This piece closes the floor, nose and tail of one hull of a research rover, between two side walls whose inner faces stand 297.6 mm apart and whose outline is 870 mm long and 307 high, with the lower corners set back 23 over a height of 50. From the middle of the underside, it takes 4 mm rivets of a stone guard on both ends at ±118 across, 70 and 120 up; M4 floor screws at ±111 across and ±258 along; and in the tail an 80 mm fan 220 up, with M4 on a 71.5 square, and four 22 mm switches at ±92, 160 and 255 up. A dust seal 11 wide lies along the top of each end, where the side walls' rims take the outer 30 mm; the floor carries two 5.3 kg batteries through 3 g, stones strike it, and four are needed a year.

Floor and both ends can be one strip, so I cut 5052-H32 sheet on the laser and bend it, which leaves no weld between floor and nose, where stones strike. The batteries press with 10.6 × 9.81 × 3 = 312 N, spread over the floor, and 1.2 mm sheet with both long edges welded to the walls is enough.

The strip follows the walls' outline outside: 870 mm long, with sloping noses that also stiffen the corners. Its width is 297.6 mm, so that it fits between the walls. Each end turns inward at the top in an 18 mm rim, which gives the 11 mm seal a flat beyond the bend. I cut these rims back to 238 mm, which leaves the side walls' rims 1 mm of room. Beside the cut the end walls stop 2 mm under the side walls' rims, to clear their bends. These four slots, each 30 mm long, must be welded shut when the walls are welded on, or dust gets in below the seal.

All holes are cut in the flat: the rivets' on both ends, a 76 mm air opening, 22.4 mm switch holes and 4.5 mm screw holes.

CAD program (CadQuery, mm):

```python
"""Belly. Floor, bevelled noses and end walls in one wrap.

z = 0 is the ground, 165 below the middle of the underside; the tail is at +y.
"""

import cadquery as cq

BODY_W = 300
BODY_L = 870
END_Y = BODY_L / 2
SKIN = 1.2
BEND_R = 2
FLOOR_Z, KNEE_Z, RIM_Z = 165, 215, 472
BEVEL = 23                      # set-back of the lower nose
ROOM_W = BODY_W - 2 * SKIN
RIM_W, END_RIM_W = 30, 18
SKID_RIVETS = [(x, z) for x in (-118, 118) for z in (235, 285)]
FAN_Z = 385
FAN_D = 76
FAN_PITCH = 71.5
SWITCH_X, SWITCH_Z, SWITCH_D = 92, (325, 420), 22   # IEC 60947-5 panel holes in the tail
DECK_Y = 258
DECK_SCREW_X = 111
CLEAR = {3: 3.4, 4: 4.5, 5: 5.5, 6: 6.6, 8: 9.0}
RIVET_HOLE = 4.2
BOTH = (-1, 1)

HULL = [(-END_Y, RIM_Z), (-END_Y, KNEE_Z), (BEVEL - END_Y, FLOOR_Z), (END_Y - BEVEL, FLOOR_Z), (END_Y, KNEE_Z), (END_Y, RIM_Z)]
WALL_TOP = RIM_Z - SKIN - BEND_R

belly = (
    cq.Workplane("YZ")
    .polyline(HULL)
    .close()
    .extrude(ROOM_W / 2, both=True)
    .edges("|X")
    .fillet(BEND_R + SKIN)
    .faces("<X or >X")
    .shell(-SKIN)
)

# the open top, between the end rims
belly = belly.cut(
    cq.Workplane("XY", origin=(0, 0, RIM_Z)).box(BODY_W, BODY_L - 2 * END_RIM_W, 4 * SKIN)
)

# room for the walls' rims
belly = belly.cut(
    cq.Workplane("XY", origin=(0, 0, WALL_TOP))
    .pushPoints([(k * BODY_W / 2, 0) for k in BOTH])
    .rect(2 * (RIM_W + 1), BODY_L)
    .extrude(RIM_Z - WALL_TOP)
)

# skid rivets, through both end walls
tail = cq.Workplane("XZ", origin=(0, END_Y, 0))
belly = (
    belly.copyWorkplane(tail)
    .pushPoints(SKID_RIVETS)
    .circle(RIVET_HOLE / 2)
    .cutBlind(BODY_L)
)

# switches and fan in the tail
belly = (
    belly.copyWorkplane(tail)
    .pushPoints([(k * SWITCH_X, z) for k in BOTH for z in SWITCH_Z])
    .circle((SWITCH_D + 0.4) / 2)
    .cutBlind(SKIN)
    .copyWorkplane(tail)
    .pushPoints([(0, FAN_Z)])
    .circle(FAN_D / 2)
    .cutBlind(SKIN)
    .copyWorkplane(tail)
    .center(0, FAN_Z)
    .rarray(FAN_PITCH, FAN_PITCH, 2, 2)
    .circle(CLEAR[4] / 2)
    .cutBlind(SKIN)
)

# deck screws in the floor
belly = (
    belly.copyWorkplane(cq.Workplane("XY", origin=(0, 0, FLOOR_Z)))
    .rarray(2 * DECK_SCREW_X, 2 * DECK_Y, 2, 2)
    .circle(CLEAR[4] / 2)
    .cutBlind(SKIN)
)

result = belly
```
